In a caged quadcopter, sixteen spacers hold the upper plates 38 mm above the lower one. An M4 screw enters each end: 7.5 mm deep from below, and 6 or 8 mm from above. The nearest blade tips sweep 6.5 mm from a spacer's axis and need 2 mm of air. A knock on the cage can push the upper plates sideways with 50 N, and one spacer may have to take it all for a moment. Every gram is carried in flight. The yearly need is 4,800.

Blade clearance allows 9 mm across. I take 7 mm, which leaves 1.5 mm of wall round an M4 thread. If one post takes all 50 N and bends in an S between the plates, its end sees 50 x 38 / 2 = 950 N mm. The section at the thread has a modulus of 30 mm³, so the stress is 32 MPa, little for 6061-T6.

A plain round bar is quick to turn at this number. The 3.3 mm tapping drill runs right through, which saves 0.4 g a post between the threads, or nearly 7 g an aircraft. Threads are 10 mm deep at both ends, 2 mm more than the longest engagement. Both ends are alike, so a post can't be fitted upside down. The 0.3 mm chamfers remove burrs that would tilt it on the plates, and the posts are anodised black.

CAD program (build123d, mm):

```python
"""Post."""

from build123d import *

POST_H = 38
POST_D = 7
POST_THREAD_L, POST_BORE, POST_CHAMFER = 10, 3.3, 0.3
UP = (Align.CENTER, Align.CENTER, Align.MIN)

with BuildPart() as post:
    Cylinder(POST_D / 2, POST_H, align=UP)
    chamfer(post.edges().filter_by(GeomType.CIRCLE), POST_CHAMFER)
    Hole(POST_BORE / 2)  # drilled through to save weight
    with Locations((0, 0, 0), (0, 0, POST_H - POST_THREAD_L)):
        Cylinder(4 / 2, POST_THREAD_L, align=UP, mode=Mode.SUBTRACT)

result = post.part
```
